- The fixed pole of a trip solenoid: it attracts the plunger and stops it. With two solenoids in a breaker, 400,000 are needed a year.
- Datum: upper face of the yoke's lower leg, on the axis. The leg is 1 mm thick and has a 3.5 mm hole; the part must stay fixed in it.
- A case wall lies 1.65 mm below the datum.
- Plastic tube: bore 5.26 mm, standing on the leg. This part has to hold it.
- Plunger: 5.05 mm in diameter, lower face at 8.8 mm. It must stop after 4.2 mm.
- Return spring: 2.6 mm outside, 7.6 long at rest and 3.4 with the plunger in. It pushes the plunger up with 0.5 to 1 N.
- A plastic striker, 1.6 mm in diameter, slides down through the middle.
- Each coil surrounds the axis at least from 1.0 to 14.4 mm.

Three things share the axis here: flux, spring and striker. A round piece of low-carbon steel carries the flux well and can be cold headed, pierced and zinc-plated.

- **Height:** 4.6 mm stops the plunger after 8.8 - 4.6 = 4.2 mm. The working gap then lies well inside the coil.
- **Spring cup:** 2.8 mm wide and 3.4 deep. With the plunger in, the whole spring disappears into it, so steel meets steel. Its floor, at 1.2 mm, gives the spring its 7.6 mm at rest.
- **Bore:** 1.8 mm, which leaves the striker 0.1 mm all round and still carries the spring, whose inside is 2.2 mm.
- **Body:** 5.3 mm in diameter, 0.04 mm more than the tube's bore, so the tube is pressed on.
- **Spigot:** 3.4 mm, through the yoke and riveted over to a head of 4.4 x 0.5 mm. That fixes the core without a further part and stays 0.15 mm clear of the case wall.

CAD program (build123d, mm):

```python
"""Core. Its spigot is riveted over under the yoke."""

import math
from build123d import *

SPRINGS = {"Contact spring": (0.7, 4.8, 8, 14.5, 10.5), "Plunger spring": (0.2, 2.6, 8, 11.6, 7.6), "Return spring": (0.25, 2.6, 9, 9, 7.4),
           "Button spring": (0.35, 2.6, 13, 13, 9.7), "Test spring": (0.35, 2.6, 7, 7.3, 6), "Latch spring": (0.45, 3.4, 10, 13.6, 11)}
YOKE_T = 1
TUBE_BORE = 5.3
CORE_H = 4.6
SPIGOT_D = 3.4
CORE_HEAD = (4.4, 0.5)
STROKE = 4.2
STRIKER_D = 1.6
FITTED = {name: sizes[-1] for name, sizes in SPRINGS.items()}
CORE_CUP = FITTED["Plunger spring"] - STROKE


def line(corners, close=False):
    """Straight lines through the corners; a third number rounds its corner."""
    points = [c if isinstance(c, Vector) else Vector(*c[:2]) for c in corners]
    radii = [c[2] if isinstance(c, tuple) and len(c) > 2 else 0 for c in corners]
    return rounded(points, radii, close)


def rounded(points, radii, close=False):
    stops = []
    for before, here, after, radius in zip([points[-1], *points], points, [*points[1:], points[0]], radii):
        back, on = (before - here).normalized(), (after - here).normalized()
        half = math.radians(back.get_angle(on)) / 2
        reach = radius and radius / math.tan(half)
        crown = radius and here + (back + on).normalized() * (radius / math.sin(half) - radius)
        stops.append((here + back * reach, crown, here + on * reach))
    edges = []
    for (start, crown, end), following in zip(stops, stops[1:] + stops[:close]):
        if crown:
            edges.append(Edge.make_three_point_arc(start, crown, end))
        edges.append(Edge.make_line(end, following[0]))
    return Wire(edges)


def profile(corners):
    face = Face(line(corners, close=True))
    return face if face.normal_at().Z > 0 else -face


def turning(section):
    """A round piece about z, from its half section in (radius, z)."""
    return Solid.revolve(Plane.XZ * profile(section), 360, Axis.Z)


CORE_BORE = STRIKER_D + 0.2
CORE_BODY = [(SPIGOT_D / 2, 0), (TUBE_BORE / 2, 0), (TUBE_BORE / 2, CORE_H, 0.3), (1.4, CORE_H), (1.4, CORE_H - CORE_CUP), (CORE_BORE / 2, CORE_H - CORE_CUP)]

r, bottom = CORE_HEAD[0] / 2, -YOKE_T - CORE_HEAD[1]
with BuildPart() as core:
    add(turning([(CORE_BORE / 2, bottom), (r, bottom, 0.2), (r, -YOKE_T), (SPIGOT_D / 2, -YOKE_T), *CORE_BODY]))

result = core.part
```
